A slit plastic guide tube has to be squeezed slightly at its mouth, to take up play by hand.

All positions are from the tube's axis:

- Tube 32.1 mm outside. The height free for the clamp is 25 mm.
- An M6 x 16 cap screw crosses 25.5 mm from the axis, square to it, and is tightened from the back with a hexagon key. There is no room to hold a loose nut in front.
- A steel spacer, 10 mm across and 4 mm long, sits on the screw. It must stop the clamp after about 0.5 mm of closing, so that a strong hand can't crush the tube.
- Nothing may reach farther than 35 mm from the axis on the screw's side.
- One clamp; dry room; handled by students.

A strip of 1.5 mm mild steel, 20 mm wide, bends easily enough to close by hand and springs back when released. It is punched flat, its ears are bent, and the ring is rolled to the tube's 16.05 mm radius.

The ears stand 4.5 mm apart inside. On the 4 mm spacer they close by about 0.5 mm, and any further force from the screw goes through the spacer, not the tube. They end 31 mm from the axis, far enough out to surround the screw.

The missing room for a nut is solved in the sheet itself. The front ear has a drawn collar, 1.2 mm high, which makes 2.7 mm of M6 thread with the sheet. The rear ear has a 6.6 mm clearance hole, so the screw draws the ears together.

The clamp is tumbled to take off the burrs, since students handle it, and painted against rust.

CAD program (CadQuery, mm):

```python
"""Band clamp."""

from math import cos, radians, sin
import cadquery as cq

CLEAR = {4: 4.5, 5: 5.5, 6: 6.6}  # ISO 273 medium
PRESS = 0.1  # the tube is so much larger than its nominal 32 mm
REC_D = 32
CLAMP_W = 20
CLAMP_T = 1.5
CLAMP_BEND_R = 1.5
CLAMP_R = (REC_D + PRESS) / 2
CLAMP_OPEN, CLAMP_FLAT = 21, 1.7  # the ring ends so many degrees short of the gap, and runs on straight
EAR_END, EAR_HOLE, COLLAR_H = 31, 25.5, 1.2
EAR_ROOT = (CLAMP_R + CLAMP_T + CLAMP_BEND_R) * cos(radians(CLAMP_OPEN)) + CLAMP_FLAT * sin(radians(CLAMP_OPEN))
EAR_FACE = (CLAMP_R + CLAMP_T + CLAMP_BEND_R) * sin(radians(CLAMP_OPEN)) - CLAMP_FLAT * cos(radians(CLAMP_OPEN)) - CLAMP_BEND_R

out = cq.Vector(-cos(radians(CLAMP_OPEN)), sin(radians(CLAMP_OPEN)))
on = cq.Vector(-out.y, out.x) * CLAMP_FLAT
inner_end = out * CLAMP_R
outer_r = CLAMP_R + CLAMP_T
outer_end = out * outer_r

# half of the band, from the inside of the ring round the ear and back along the outside
clamp = (
    cq.Workplane("XY")
    .moveTo(CLAMP_R, 0)
    .threePointArc((0, CLAMP_R), (inner_end.x, inner_end.y))
    .line(on.x, on.y)
    .tangentArcPoint((-EAR_ROOT, EAR_FACE - CLAMP_T), relative=False)
    .lineTo(-EAR_END, EAR_FACE - CLAMP_T)
    .lineTo(-EAR_END, EAR_FACE)
    .lineTo(-EAR_ROOT, EAR_FACE)
    .tangentArcPoint((outer_end.x + on.x, outer_end.y + on.y), relative=False)
    .lineTo(outer_end.x, outer_end.y)
    .threePointArc((0, outer_r), (outer_r, 0))
    .close()
    .extrude(CLAMP_W)
    .mirror("XZ", union=True)
)

# the front ear has a drawn collar tapped M6 and no nut: 2.7 of thread, good for 4 kN; the rear ear has a clearance hole
collar = (
    cq.Workplane("XZ", origin=(-EAR_HOLE, -EAR_FACE, CLAMP_W / 2))
    .circle((6 + CLAMP_T) / 2)
    .extrude(COLLAR_H)
)
ear_axis = cq.Workplane("XZ", origin=(-EAR_HOLE, 0, CLAMP_W / 2))
thread = ear_axis.circle(6 / 2).extrude(2 * EAR_FACE)
clearance = ear_axis.circle(CLEAR[6] / 2).extrude(-2 * EAR_FACE)

result = clamp.union(collar).cut(thread).cut(clearance)
```
